This is the top half of a toy quadcopter's body: hull, four arms and four rotor pods. We need 100,000 a year. Heights are from the belly, radii from the aircraft's centre.

- Meets the lower shell at 10 mm, over a lip 0.8 mm high set in 0.5 mm. The lip has a gap of 4.1 mm at each pod's tip, for the screw boss there.
- 1.7 x 5 mm screws come from below at radii 51, 84.5 and 123.3 mm on each arm (at 45 degrees), and at 48 mm ahead and 38 mm behind centre, where the lower bosses reach 21 mm.
- Rotors at radius 110 mm; a 6.5 mm hub turns in each crown. Blades sweep above 33 mm.
- Motors at radius 98.9 mm, tops at 24.5 mm, must not rise. Each sheds 3 W.
- Each pod takes a removable guard: two 3.4 mm posts standing at 24 mm, 7 mm outboard of the rotor and 8.4 mm to each side, with 2 mm pegs 5 mm long plus a 0.6 mm tapered point, and a level screw at the tip, 17.5 mm up.
- Lift is 0.45 N per rotor. Keep it light.

Lift hardly stresses a closed arm, so weight and mould filling set the wall. ABS at 0.9 mm has to run about 140 mm along the skin from the middle to a pod's tip (127 mm in plan), some 155 times the wall, and I don't go thinner. The walls round the guards' scoops and peg sockets are a little thinner, about 0.8 mm, and the rim outside the lip is much thinner: 0.38 mm, over a height of 0.92 mm. The rim fills last, so look there first for short shots. It is one injection moulding, gated on the spine.

All screw bosses hang from the roof, 3.5 mm across with 1.35 mm pilots. The two in the hull start at 21 mm, so they stay short. Ribs cross the arms at the screws.

A small post over each motor ends 0.4 mm above it and keeps it in its seat. Each crown has a 7.6 mm hole for the hub and eight vents, about 100 mm² seen from above, for the motor's heat.

The guard's posts stand in scoops with level floors and sockets below. The mould forms these along its opening direction. Only the pilots of the guards' four level screws need side pins.

The part in build123d (millimetres):

```python
"""Upper shell."""

import functools
import math
from build123d import *

ROTOR_R = 110
ROTORS = [("rear right", 45, -1, -45), ("front right", 135, 1, 34), ("front left", 225, -1, -43), ("rear left", 315, 1, 35)]
PROP_TOP = 41
WALL = 0.9
SEAM = 10
DRAFT, BOSS_DRAFT, PIN_DRAFT = 2, 1, 0.6
OVERRUN = 1.5
ROOT_R, ROOT_BLEND, POD_BLEND = 34, 7, 2.5
UNDERSIDE_SQUASH = 2.5  # the blends under the arms are so many times as wide as deep
HULL_PLAN = (-63, 55, 23.2, 4.2, 2.6, 0.35)
CANOPY = [(18, -62, 53, 22.4, 4.6, 2.5, 0.35), (25.5, -56.5, 46, 20.5, 4.2, 2.4, 0.4), (30, -42, 36, 18, 3, 2.3, 0.5),
          (35, -22, 23, 13.5, 2.2, 2.2, 0.55), (36.3, -3, 6, 2, 2, 2, 0.5)]
BELLY = [(5, -61, 53, 22.2, 4.2, 2.6, 0.35), (0.4, -49, 43, 18.6, 4.4, 3.8, 0.45), (0, -40, 37, 15.6, 6, 6, 0.5)]
POD_PLAN = (-20.5, 16.5, 13.2, 2.1, 2.3, 0.58)
CROWN = [(19, -20.3, 15.9, 12.9, 2.1, 2.3, 0.58), (26.5, -19.6, 12.3, 11, 2.1, 2.2, 0.58), (31, -14.5, 5.5, 7, 2.1, 2.1, 0.56),
         (31.6, -2.8, 2.4, 2.4, 2, 2, 0.5)]
CUP = [(4, -19, 16, 12.9, 2.1, 2.3, 0.56), (0.3, -15.6, 13.6, 11.2, 2.2, 2.3, 0.55), (0, -12.4, 10.4, 8.8, 2.2, 2.2, 0.55)]
FRONT_ARM = [(16, -12, 12, 26, 4), (28, -8.8, 17, 25.5, 4.6), (46, -7.8, 17.5, 23.6, 5.8), (60, -7.6, 11, 22.6, 7),
             (74, -7.2, 7.6, 22, 7), (85, -7, 7, 21.7, 7), (92, -8, 8, 21.5, 4.2), (99, -9, 9, 21.5, 2.2)]
REAR_ARM = [(16, -12, 13, 25, 4), (28, -12, 10, 23, 5.4), (42, -9, 8, 21.5, 6.6), (58, -7.5, 7.5, 21, 7),
            (74, -7.2, 7.2, 20.8, 7), (85, -7, 7, 20.7, 7), (92, -8, 8, 20.7, 4.2), (99, -9, 9, 20.7, 2.2)]
ARM_FULLNESS = 2.7
SPINE, SPINE_RISE = [(-55, 6.5), (-30, 9.5), (0, 11), (24, 9), (40, 4)], 0.5
LIP_H, LIP_INSET, LIP_PLAY = 0.8, 0.5, 0.12
CROWN_VENTS = [((6.2, 4), (10.8, 3.8), 3), ((-2, 7), (1.6, 7.2), 1.6), ((-9.8, 4.2), (-6.6, 4.8), 2.8), ((-14.6, 2.2), (-13, 2.2), 2)]
HUB_HOLE_D = 7.6
GUARD_PEG_AT, GUARD_PEG_D, GUARD_SEAT_D, GUARD_SEAT_Z, GUARD_SCREW_Z = (7, 8.4), 2, 3.6, 24, 17.5
GUARD_PEG_L = 5
SCREW_D = 1.7
PILOT_D = 1.35
PILOT_DEPTH = 4.6
BOSS_D = 3.5
HULL_BOSS_Z = 21
ARM_SCREWS_R, TIP_SCREW_X, HULL_SCREWS_X = (51, 84.5), 13.3, (-48, 38)
RIB_T, ARM_RIB_Z = 1, 16
MOTOR_L = 16.5
MOTOR_Z = 8
KEEPER_X = -8.4
KEEPER_D = 1.3
KEEPER_GAP = 0.4
LENS_L = 17


def slope(degrees):
    return math.tan(math.radians(degrees))


def polar(r, degrees):
    return r * math.cos(math.radians(degrees)), r * math.sin(math.radians(degrees))


def full_round(t, n):
    """A point of the unit circle (n = 2), or of a fuller curve."""
    c, s = math.cos(t), math.sin(t)
    r = (abs(c) ** n + abs(s) ** n) ** (-1 / n)
    return r * c, r * s


def mix(a, b, t):
    return tuple(p + (q - p) * t for p, q in zip(a, b))


def evenly(rows, count, measure=math.dist):
    """So many rows at even steps along the given ones."""
    run = [0]
    for a, b in zip(rows, rows[1:]):
        run.append(run[-1] + measure(a, b))
    out, k = [], 0
    for i in range(count):
        s = run[-1] * i / (count - 1)
        while k < len(run) - 2 and run[k + 1] < s:
            k += 1
        out.append(mix(rows[k], rows[k + 1], (s - run[k]) / (run[k + 1] - run[k])))
    return out


def faired(rows, measure):
    """The rows' polygon with its corners rounded off."""
    for _ in range(5):
        rows = [rows[0], *(mix(a, b, t) for a, b in zip(rows, rows[1:]) for t in (0.25, 0.75)), rows[-1]]
    return evenly(rows, 16, measure)


def sunk(sections, depth, closed):
    """The sections' points moved in by depth, square to their surface."""
    out = []
    for i, row in enumerate(sections):
        before, after = sections[max(i - 1, 0)], sections[min(i + 1, len(sections) - 1)]
        edge = [row[-1], *row, row[0]] if closed else [row[0] * 2 - row[1], *row, row[-1] * 2 - row[-2]]
        along = [(c - b).normalized() + (b - a).normalized() for a, b, c in zip(edge, edge[1:], edge[2:])]
        out.append([p - t.cross(b - a).normalized() * depth for p, t, a, b in zip(row, along, before, after)])
    return out


def stretch(side):
    return 1 if side > 0 else UNDERSIDE_SQUASH


def lofted(sections, side, closed):
    """A body through the sections, open to the seam's far side. The underside is lofted deep, and squashed once it is blended."""
    wires = []
    for row in sections:
        points = [Vector(p.X, p.Y, SEAM + (p.Z - SEAM) * stretch(side)) for p in row]
        curve = Edge.make_spline(points, periodic=closed, parameters=list(range(len(points) + closed)))
        wires.append(Wire([curve] if closed else [curve, Edge.make_line(points[-1], points[0])]))
    base = Plane.XY.offset(SEAM - side * 0.8 * OVERRUN * stretch(side))
    return Solid.make_loft(wires).split(base, Keep.TOP if side > 0 else Keep.BOTTOM)


@functools.cache
def dome(kind, side, depth):
    """The hull or a pod, above (side 1) or below (-1) the seam, lofted through its contours."""
    (front, rear, half, *form), above, below = {"hull": (HULL_PLAN, CANOPY, BELLY), "pod": (POD_PLAN, CROWN, CUP)}[kind]
    lean = OVERRUN * slope(DRAFT)
    rows = [(SEAM + k * side * OVERRUN, front + k * lean, rear - k * lean, half - k * lean, *form) for k in (-1, 1)]
    rows = faired(rows + (above if side > 0 else below), lambda a, b: math.hypot(*(w * (q - p) for w, p, q in zip((1.6, 0.5, 0.5, 1), a, b))))
    sections = []
    for z, front, rear, half, n_front, n_rear, widest in rows:
        middle = front + (rear - front) * widest
        unit = [full_round(k * math.pi / 16, n_front if 8 < k < 24 else n_rear) for k in range(32)]
        sections.append([Vector(middle + c * (rear - middle if c > 0 else middle - front), s * half, z) for c, s in unit])
    sections = sunk(sections, depth * side, True)
    for i, z in ((0, rows[0][0]), (-1, rows[-1][0] - side * depth)):
        sections[i] = [Vector(p.X, p.Y, z) for p in sections[i]]
    return lofted(sections, side, True)


def arm(rows, side, depth):
    """An arm along x, above or below the seam, lofted through its cross sections."""
    rows, base, sections = faired(rows, lambda a, b: b[0] - a[0]), SEAM - side * OVERRUN, []
    for x, y0, y1, top, bottom in rows:
        high, lean = top - SEAM if side > 0 else SEAM - bottom, slope(DRAFT)
        unit = [full_round(k * math.pi / 400, ARM_FULLNESS) for k in range(401)]
        arch = [(x, (y0 + y1) / 2 + ((y1 - y0) / 2 - lean * high * s) * c, SEAM + side * high * s) for c, s in unit]
        sections.append([Vector(p) for p in evenly([(x, y1 + lean * OVERRUN, base), *arch, (x, y0 - lean * OVERRUN, base)], 25)])
    sections = [[Vector(p.X, p.Y, base if j in (0, 24) else p.Z) for j, p in enumerate(row)] for row in sunk(sections, depth * side, False)]
    for i in (0, -1):
        sections[i] = [Vector(rows[i][0], p.Y, p.Z) for p in sections[i]]
    return lofted(sections, side, False)


def blended(body, others, radius, near):
    """The bodies joined, with a fillet in each crease that lies about so far from the middle."""
    body = body.fuse(*others).solids()[0]
    creases = [e for e in body.edges() if e.bounding_box().size.Z > 2 * OVERRUN and abs(math.hypot(e.center().X, e.center().Y) - near) < 14]
    return body.fillet(radius, creases)


@functools.cache
def skin(side, depth=0):
    """Hull, arms and pods as one flowing body: the outside, or what lies depth under it."""
    pod = Pos(ROTOR_R, 0) * dome("pod", side, depth)
    limbs = [blended(arm(rows, side, depth), [pod], POD_BLEND + depth, ROTOR_R + POD_PLAN[0]).rotate(Axis.Z, bearing)
             for rows, (_, bearing, _, _) in zip((REAR_ARM, FRONT_ARM), ROTORS)]
    body = blended(dome("hull", side, depth), limbs + [limb.mirror(Plane.XZ) for limb in limbs], ROOT_BLEND + depth, ROOT_R)
    if side > 0:
        return body
    k = 1 / UNDERSIDE_SQUASH
    return body.transform_geometry(Matrix([[1, 0, 0, 0], [0, 1, 0, 0], [0, 0, k, SEAM * (1 - k)], [0, 0, 0, 1]]))


def cut_off(body, side, z=SEAM):
    return body.split(Plane.XY.offset(z), Keep.TOP if side > 0 else Keep.BOTTOM)


def faces_at(body, z):
    return [f for f in body.faces().filter_by(GeomType.PLANE) if abs(f.center().Z - z) < 1e-3 and abs(f.normal_at().Z) > 0.99]


@functools.cache
def half_body(side):
    return cut_off(skin(side), side)


def seam_outline(side, inset):
    """The face that the seam encloses, drawn in by inset."""
    rim = faces_at(half_body(side), SEAM)[0].outer_wire().geom_adaptor()
    fine = [rim.Value(rim.FirstParameter() + (rim.LastParameter() - rim.FirstParameter()) * k / 12000).Coord() for k in range(12001)]
    points = [Vector(x, y) for x, y, _ in evenly(fine, 801)[:-1]]
    way = math.copysign(inset, sum(a.cross(b).Z for a, b in zip(points, points[1:])))
    ring = [points[-1], *points, points[0]]
    points = [b + Vector(0, 0, 1).cross(c - a).normalized() * way + (0, 0, SEAM) for a, b, c in zip(ring, ring[1:], ring[2:])]
    return Face(Wire([Edge.make_spline((points + points[:1])[k:k + 41]) for k in range(0, 800, 40)]))


def sewn(body, other, z):
    """Two bodies that end in flat faces at height z, one within the other's outline, as one skin: a room in a body, or a body on its foot."""
    ledge = faces_at(body, z)[0].cut(*faces_at(other, z))
    walls = [f for solid in (body, other) for mouth in [faces_at(solid, z)] for f in solid.faces() if f not in mouth]
    return Solid(Shell([*walls, *ledge.faces()])).fix()


def post(d, tip, root, mode=Mode.ADD, draft=PIN_DRAFT):
    """A round post or cored hole along z: d across at its tip, and wider by the draft at its root."""
    radii = (d / 2 + abs(tip - root) * slope(draft), d / 2)
    with Locations((0, 0, (tip + root) / 2)):
        if draft:
            Cone(*(radii if tip > root else radii[::-1]), abs(tip - root), mode=mode)
        else:
            Cylinder(d / 2, abs(tip - root), mode=mode)


def pad(x0, x1, y0, y1, root, tip, mode=Mode.ADD, draft=BOSS_DRAFT):
    """A block or pocket along z: these sizes at its root, and narrower by the draft at its tip."""
    less = abs(tip - root) * slope(draft)
    faces = [Wire.make_polygon([(x0 + k, y0 + k, z), (x1 - k, y0 + k, z), (x1 - k, y1 - k, z), (x0 + k, y1 - k, z)]) for z, k in ((root, 0), (tip, less))]
    add(Solid.make_loft(faces, ruled=True), mode=mode)


def arms(r=ROTOR_R):
    """A place on each arm, with x outward."""
    return PolarLocations(r, len(ROTORS), ROTORS[0][1])


def both_sides(x, y):
    return Locations((x, y), (x, -y))


ARM_SCREWS, TIP_SCREWS = ([(*polar(r, bearing), SEAM) for r in radii for _, bearing, _, _ in ROTORS] for radii in (ARM_SCREWS_R, [ROTOR_R + TIP_SCREW_X]))
HULL_SCREWS = [(x, 0, HULL_BOSS_Z) for x in HULL_SCREWS_X]


def spine(depth):
    """The raised band along the canopy: its outside, or what lies depth under it."""
    plan = [(x - depth * (i == len(SPINE) - 1) + depth * (i == 0), y - depth) for i, (x, y) in enumerate(SPINE)]
    with BuildPart() as band:
        with BuildSketch(Plane.XY.offset(CANOPY[0][0])):
            with BuildLine():
                flank = Spline(*plan)
                mirror(flank, Plane.XZ)
                for x, y in (plan[0], plan[-1]):
                    Line((x, y), (x, -y))
            make_face()
        extrude(amount=PROP_TOP - CANOPY[0][0])
        add(Pos(0, 0, SPINE_RISE) * dome("hull", 1, depth), mode=Mode.INTERSECT)
    return band.part


@functools.cache
def upper_outside():
    with BuildPart() as seats:  # scoops with a level floor, for the guards' posts
        with arms(), both_sides(*GUARD_PEG_AT):
            post(GUARD_SEAT_D, GUARD_SEAT_Z, PROP_TOP, draft=BOSS_DRAFT)
    return half_body(1).fuse(spine(0)).cut(seats.part)


@functools.cache
def upper_room():
    with BuildPart() as bosses:
        with Locations(*ARM_SCREWS, *TIP_SCREWS):
            post(BOSS_D, -1, PROP_TOP - SEAM)
        with Locations(*HULL_SCREWS):
            post(BOSS_D, 0, PROP_TOP - HULL_BOSS_Z)
        with arms():
            pad(TIP_SCREW_X, POD_PLAN[1] + 2, -BOSS_D / 2 + 0.1, BOSS_D / 2 - 0.1, PROP_TOP, SEAM - 1, draft=PIN_DRAFT)
            with both_sides(*GUARD_PEG_AT):  # the wall under each scoop, and the peg's socket
                post(GUARD_SEAT_D + 2 * WALL - 0.2, GUARD_SEAT_Z - WALL, PROP_TOP)
                post(BOSS_D, GUARD_SEAT_Z - GUARD_PEG_L, GUARD_SEAT_Z)
        with arms(ROTOR_R + KEEPER_X):  # these keep the motors from rising in their seats
            post(KEEPER_D, MOTOR_Z + MOTOR_L + KEEPER_GAP, PROP_TOP, draft=DRAFT)
        for r in ARM_SCREWS_R:
            with arms(r):
                pad(-RIB_T / 2 - 0.1, RIB_T / 2 + 0.1, -LENS_L, LENS_L, CANOPY[1][0], ARM_RIB_Z, draft=PIN_DRAFT)
    rebate = Solid.extrude(seam_outline(1, LIP_INSET - LIP_PLAY), (0, 0, LIP_H + LIP_PLAY))
    with BuildPart() as room:
        add(sewn(rebate, cut_off(skin(1, WALL), 1, SEAM + LIP_H + LIP_PLAY), SEAM + LIP_H + LIP_PLAY))
        add(spine(WALL))
        add(bosses.part, mode=Mode.SUBTRACT)
    return room.part


def crown_openings():
    with BuildPart() as openings:
        with BuildSketch(Plane.XY.offset(GUARD_SCREW_Z)):
            with arms():
                Circle(HUB_HOLE_D / 2)
                for (x0, y0), (x1, y1), wide in CROWN_VENTS:
                    for k in (1, -1):
                        with Locations(((x0 + x1) / 2, k * (y0 + y1) / 2)):
                            SlotCenterToCenter(math.hypot(x1 - x0, y1 - y0), wide, k * math.degrees(math.atan2(y1 - y0, x1 - x0)))
        extrude(amount=PROP_TOP - GUARD_SCREW_Z)
    return openings.part


@functools.cache
def upper_pilots():
    """Cored on up to the wall; at a pod's tip, up to the thread of the guard's screw."""
    with BuildPart() as cores:
        with Locations(*ARM_SCREWS):
            post(PILOT_D - 0.3, CANOPY[1][0] - SEAM, PILOT_DEPTH)
        add(skin(1, WALL), mode=Mode.INTERSECT)
    with BuildPart() as pilots:
        with Locations(*HULL_SCREWS):
            post(PILOT_D, PROP_TOP - HULL_BOSS_Z, -0.5, draft=0)
        add(spine(WALL), mode=Mode.INTERSECT)
        add(cores.part)
        with Locations(*ARM_SCREWS):
            post(PILOT_D, PILOT_DEPTH + 0.5, -1, draft=0)
        with Locations(*TIP_SCREWS):
            post(PILOT_D, GUARD_SCREW_Z - SEAM - SCREW_D, -1, draft=0)
    return pilots.part


def guard_sockets():
    with BuildPart() as sockets:
        with arms(), both_sides(*GUARD_PEG_AT):
            post(GUARD_PEG_D - 0.1, GUARD_SEAT_Z - GUARD_PEG_L - 0.5, GUARD_SEAT_Z + 0.5)
    return sockets.part


def guard_pilots(reach=POD_PLAN[1] + 1):
    with BuildPart() as pilots:
        with arms(), Locations(Location((0, 0, GUARD_SCREW_Z), (0, 90, 0))):
            post(PILOT_D, TIP_SCREW_X - BOSS_D / 2 - 0.6, reach, draft=0)
    return pilots.part


with BuildPart() as shell:
    add(sewn(upper_outside(), upper_room(), SEAM))
    add([crown_openings(), upper_pilots(), guard_sockets(), guard_pilots()], mode=Mode.SUBTRACT)

result = shell.part
```
